Background: each of the twelve teeth of a small motor's stator carries one coil. This part caps the tooth's rear end, guides the wire and holds the coil's two terminals. 720,000 a year.

Datum: the core's rear face, with y measured from the motor's axis along the tooth.
- Tooth 6.4 mm wide, winding space from y = 23.45 to 33.65; neighbouring teeth at 30 degrees.
- Slot in the core at y = 34.3, 2.6 mm along y and 1.2 mm across, to fasten into.
- A 1.5 mm peg stands 0.15 mm proud at y = 28.
- Coil: 34 turns of 0.95 mm wire, 2.65 mm deep at the end toward the bore and 4.6 mm deep from y = 30.9 outward, over 0.18 mm slot paper that laps 2 mm onto this part.
- Terminals: 1 mm pins, 7.7 mm long, at x = ±3.5, y = 35. They are soldered into a 1.2 mm circuit board that rests on this part, 7.1 mm above the core.
- A mandrel fills the bore while the stator is moulded in resin; just behind the core it is about 44.5 mm across.
- Runs at about 110 °C.

Glass-filled PBT insulates, stands 110 °C with some reserve, and moulds in one shot round the two pins.

The wire turns over a barrel as wide as the tooth and 1.5 mm high. Its edges have a 1.4 mm radius, so the paper and the first layer aren't bent over a corner. Two cheeks keep the layers in. The outer one is 0.9 mm thick and 7.1 mm high, and so carries the board. At 16.6 mm wide it stays 0.7 mm short of the middle line to the next tooth. The inner one is 4.7 mm high and hollowed to 44.5 mm, so that it lies on the mandrel.

A tenon of 2.5 x 1.1 mm, 2.5 mm deep, plugs into the core and places the part. With 0.05 mm of play on each side it doesn't grip, so the winding fixture must press the part onto the core until the wire holds it. Behind the outer cheek a block 11 mm wide and 4 mm high grips each pin over 3 mm. Notches in the cheek let the wire's ends through to the pins. A shallow pocket clears the core's peg.

The model, in OpenSCAD:

```openscad
// Rear bobbin.

$fn = 96;
eps = 0.01;

LOCK_D = 1.5;  // half-sheared pegs lock each sheet in the next as the die stacks them
LOCK_H = 0.15;
LOCK_AT = 28;
STATOR_BORE = 44;
TOOTH_W = 6.4;
SHOE_BACK = 23.45;  // from the axis, along a tooth
YOKE_FACE = 33.65;
TENON = [1.2, 2.6, 2.5];  // places a bobbin on its tooth: slot's width and length, depth
TENON_AT = 34.3;
TENON_PLAY = 0.05;
TENON_CHAMFER = 0.2;
BARREL_TOP = 1.5;
BARREL_R = 1.4;
CHEEK_T = 0.9;
CHEEK_R = 2;
CHEEK_DRAFT = 0.6;
CHEEK_BORE = 44.5;
CHEEK_IN = [5, 4.7];  // half width, height over the stack
CHEEK_OUT = [8.3, 7.1];
FOOT_HALF = 2.5;  // carries the tenon
FOOT_OUT = 36.3;
TERMINAL_HALF = 5.5;  // block that holds the coil's pins
TERMINAL_TOP = 4;
TERMINAL_NOTCH = 3.2;
COIL_PIN_AT = [3.5, 35];
COIL_PIN_SUNK = 3;
PIN_D = 1;

CHEEK_MID = YOKE_FACE + CHEEK_T / 2;

// A centred block on z = 0, narrowing upwards by the draft angle.
module drafted(size, height, angle) {
    inset = 2 * height * tan(angle);
    linear_extrude(height, scale = [1 - inset / size[0], 1 - inset / size[1]])
        square(size, center = true);
}

// A wall from y0 to y1, drafted on all sides, with rounded upper corners.
module cheek(size, y0, y1) {
    half = size[0];
    high = size[1];
    t = tan(CHEEK_DRAFT);
    below = 2 * CHEEK_R;  // keeps the lower corners sharp
    top = high + eps;
    intersection() {
        translate([0, y1 + 1, 0])
            rotate([90, 0, 0])
                linear_extrude(y1 - y0 + 2)
                    offset(r = CHEEK_R) offset(delta = -CHEEK_R)
                        polygon([
                            [-half - t * below, -below], [half + t * below, -below],
                            [half - t * high, high], [-half + t * high, high]
                        ]);
        rotate([90, 0, 90])
            linear_extrude(2 * half + 2, center = true)
                polygon([[y0, 0], [y1, 0], [y1 - t * top, top], [y0 + t * top, top]]);
    }
}

// A bobbin's two walls; the inner one is hollowed, and lies on the mandrel of the body's mould.
module cheeks() {
    t = tan(CHEEK_DRAFT);
    difference() {
        union() {
            cheek(CHEEK_IN, STATOR_BORE / 2 - 1, SHOE_BACK);
            cheek(CHEEK_OUT, YOKE_FACE, YOKE_FACE + CHEEK_T);
        }
        translate([0, 0, -eps])
            cylinder(h = CHEEK_OUT[1] + eps, r1 = CHEEK_BORE / 2 - t * eps,
                     r2 = CHEEK_BORE / 2 + t * CHEEK_OUT[1], $fn = 360);
    }
}

module barrel() {
    half = TOOTH_W / 2;
    translate([0, CHEEK_MID, 0])
        rotate([90, 0, 0])
            linear_extrude(YOKE_FACE - SHOE_BACK + CHEEK_T)
                intersection() {
                    translate([-half, 0]) square([TOOTH_W, BARREL_TOP + 1]);
                    offset(r = BARREL_R) offset(delta = -BARREL_R)
                        translate([-half, -2 * BARREL_R]) square([TOOTH_W, BARREL_TOP + 2 * BARREL_R]);
                }
}

module tenon() {
    size = [TENON[0] - 2 * TENON_PLAY, TENON[1] - 2 * TENON_PLAY];
    inset = 2 * (TENON[2] * tan(1) + TENON_CHAMFER);
    translate([0, TENON_AT, 0])
        mirror([0, 0, 1])
            hull() {
                drafted(size, TENON[2] - TENON_CHAMFER, 1);
                drafted([size[0] - inset, size[1] - inset], TENON[2], 0);
            }
}

// Caps one end of a tooth, z = 0 on the stack's face; the slot paper laps over its rounded edges.
module front_bobbin() {
    difference() {
        union() {
            barrel();
            cheeks();
            translate([-FOOT_HALF, CHEEK_MID, 0])
                cube([2 * FOOT_HALF, FOOT_OUT - CHEEK_MID, BARREL_TOP]);
            tenon();
        }
        translate([0, LOCK_AT, -eps])
            cylinder(h = 2 * LOCK_H + eps, r = LOCK_D / 2 + 0.2);  // clears the last sheet's peg
    }
}

// The same with a block that is moulded round the coil's two pins.
module rear_bobbin() {
    notch_h = CHEEK_OUT[1] - TERMINAL_TOP;
    inset = 2 * notch_h * tan(1);
    difference() {
        union() {
            front_bobbin();
            translate([0, (CHEEK_MID + FOOT_OUT) / 2, 0])
                drafted([2 * TERMINAL_HALF, FOOT_OUT - CHEEK_MID], TERMINAL_TOP, CHEEK_DRAFT);
        }
        for (side = [1, -1])  // start and finish of a coil
            translate([side * COIL_PIN_AT[0], COIL_PIN_AT[1], TERMINAL_TOP]) {
                drafted([TERMINAL_NOTCH + 0.1 - inset, 4 - inset], notch_h + eps, -1);  // notch for the wire's end
                translate([0, 0, -COIL_PIN_SUNK])
                    cylinder(h = COIL_PIN_SUNK + eps, d = PIN_D);
            }
    }
}

rear_bobbin();
```
